In a robot's leg drive, three planet gears and a sun turn in front of a soft aluminium carrier. Something must keep their end faces from wearing into it.

- Datum: the carrier's flat face, 54 mm in diameter.
- Planet and sun faces stand 0.5 mm from it; at least 0.1 mm of end play must remain.
- Three 8 mm planet pins stand out of the carrier on a 38.4 mm circle, 120 degrees apart.
- A 9 mm tube passes through the centre.
- The surrounding ring gear has a tip diameter of 59.4 mm and must not be touched.
- Planets, 24 mm over their tips, spin at up to 330 rpm against the carrier, and the sun at 460 rpm.
- The teeth are straight, so end forces are only stray ones. Grease is present.
- 4,000 a year.

The gears need a hard, flat face, and only 0.5 mm is free for it. I take 0.3 mm, which leaves 0.2 mm of end play. Spring steel comes as strip that is already hard and flat at this thickness, so the plate is laser-cut from hardened strip and needs no heat treatment that could warp it.

The outside is 54 mm, like the carrier's face: the plate is backed everywhere, and stays 2.7 mm clear of the ring gear's teeth all round. Three 8.2 mm holes drop over the planet pins, which make the plate turn with the carrier, so the gears rub on steel and the plate doesn't rub on aluminium. The bore of 9.4 mm leaves 0.2 mm all round the tube, so the pins alone locate the plate. Outside each pin hole 3.7 mm of metal remains, ample for drag from greased faces.

CAD program (FreeCAD, mm):

```python
"""Leg front thrust plate."""

import math
import FreeCAD as App
import Part
from FreeCAD import Vector

PLANETS, PLANET_CLOCK = 3, 30  # the pins stand between the flange screws
THRUST_T = 0.3  # the hard plates between the carriers and planets and the aluminium

module = 0.8
sun, planet = 20, 28  # teeth
bearing = (50, 66, 8)  # crossed rollers: bore, outside, width
slow_pin = (8, 25)
tube = (8, 9)  # bore, outside
orbit = module * (sun + planet)


def polar(radius, angle):
    return radius * math.cos(math.radians(angle)), radius * math.sin(math.radians(angle))


def make_ring(bore, outside, length):
    return Part.makeCylinder(outside / 2, length).cut(Part.makeCylinder(bore / 2, length))


def planet_places(z):
    return [Vector(*polar(orbit / 2, PLANET_CLOCK + k * 360 / PLANETS), z) for k in range(PLANETS)]


plate = make_ring(tube[1] + 0.4, bearing[0] + 4, THRUST_T)
for place in planet_places(0):
    plate = plate.cut(Part.makeCylinder((slow_pin[0] + 0.2) / 2, THRUST_T, place))

result = plate
Part.show(result)
```
